- What it does: guides the cord that pulls a prosthetic thumb open, round the thumb's hinge.
- Datum: the hinge axis.
- Hinge pin: 3 mm, hardened and polished steel.
- Slot in the thumb's support: 3.3 mm wide, with its floor 6 mm from the axis.
- A 1.5 mm pin, with the cord's eye round it, stands 6.4 mm from the axis.
- Cord: 0.6 mm braided polyethylene; its centre must run 3.8 mm from the axis.
- The thumb swings 60°, many times a day. Cord pull up to 30 N.
- Damp and sweat get in; nobody will oil it.
- 100 a year.

Pull and speed are low: even with the cord doubled back, 60 N on a 3 × 3 mm bearing area is under 7 MPa. Plain brass on the polished pin is enough, and a separate bush would only add a piece. The bore is 3.03 mm.

The groove's floor has a radius of 3.5 mm, which puts the middle of a 0.6 mm cord at 3.8 mm. The rim stands at 4.5 mm, 0.4 mm above the cord, so a slack cord stays in. It also clears the slot's floor by 1.5 mm and passes the neighbouring pin with its eye. The groove is round, on a 1.1 mm radius, and has no corner to pinch the braid.

At 3 mm wide, the roller has 0.15 mm to each side of its slot. It is turned from bar in one go, with the bore left at 2.9 mm, tumbled, and nickel-plated against sweat. The bore is reamed to 3.03 mm after plating, so that bare brass and not nickel runs on the pin.

The model, in FreeCAD:

```python
"""Thumb roller."""

import FreeCAD as App
import Part
from FreeCAD import Vector

RUN = 0.03
CORD = 1
GROOVE_R = 1.1
JOINT_PIN = 3
ROLLER_WIDTH = 3
ROLLER_RIM = 0.5
THUMB_JOINT_CORD = 4


def grooved_wheel(hole, pitch_r, d, width):
    base = Vector(0, 0, -width / 2)
    wheel = Part.makeCylinder(d / 2, width, base)
    bore = Part.makeCylinder(hole / 2, width, base)
    groove = Part.makeTorus(pitch_r - CORD / 2 + GROOVE_R, GROOVE_R)
    return wheel.cut(bore).cut(groove)


THUMB_ROLLER = (JOINT_PIN + RUN, THUMB_JOINT_CORD, 2 * (THUMB_JOINT_CORD + ROLLER_RIM), ROLLER_WIDTH)

result = grooved_wheel(*THUMB_ROLLER)
Part.show(result)
```
